Conduit for a milling spindle runs up the outside of a robot's lower arm and must be carried beside the arm's own harness, clear of it. At two heights a support is needed between the arm and a bought conduit holder.

- Arm: two M10 threads on one line, 204 mm apart, in machined bosses of equal height.
- Holder: centre on the same line, 50 mm outside one of the threads; two M6 screws 44 mm apart, turned 32° from the line. They reach 9 mm below its base, and nuts behind can't be held.
- A snagged conduit may pull with 500 N at the holder.
- Painted surroundings, chips and dust.
- Quantity: 3,000 a year, two per robot.

All fixing points lie on or near one line and the bosses are level, so a flat bar is enough and needs no folding. It is laser-cut from S235 plate, 300 by 34 mm, then drilled, tapped and painted.

The thickness, 9.53 mm, comes from the holder. Its M6 screws reach 9 mm down, and this plate gives them that much thread, 1.5 diameters, without nuts.

The width has to contain the turned screw pair, whose holes lie 11.7 mm off the middle line. About 2.3 mm of metal remains outside each thread, the slimmest place on the bar.

The pull bends the bar most at the nearer M10 hole: 500 N × 50 mm = 25 N m. With the 11 mm hole taken off, 25,000 / 348 = 72 MPa, far below yield.

CAD program (OpenSCAD, mm):

```openscad
// Stand-off bar.

$fn = 96;

CLEAR_10 = 11;  // ISO 273
BAR_SIZE = [300, 34, 9.53];
BAR_CORNER = 5;
BAR_HOLDER = [-122, 0];
BAR_HOLDER_TURN = 32;
HOLDER_BOLTS = [[22, 0], [-22, 0]];
HOLDER_BOLT_SIZE = 6;
BAR_BOLTS = [[132, 0], [-72, 0]];
eps = 0.01;

module centred(length, width, radius) {
    offset(r = radius)
        square([length - 2 * radius, width - 2 * radius], center = true);
}

// Like holes that run through the bar.
module holes(spots, d) {
    for (spot = spots)
        translate([spot[0], spot[1], -eps])
            cylinder(d = d, h = BAR_SIZE[2] + 2 * eps);
}

difference() {
    linear_extrude(BAR_SIZE[2])
        centred(BAR_SIZE[0], BAR_SIZE[1], BAR_CORNER);

    holes(BAR_BOLTS, CLEAR_10);

    translate(BAR_HOLDER)
        rotate(BAR_HOLDER_TURN)
            holes(HOLDER_BOLTS, HOLDER_BOLT_SIZE);
}
```
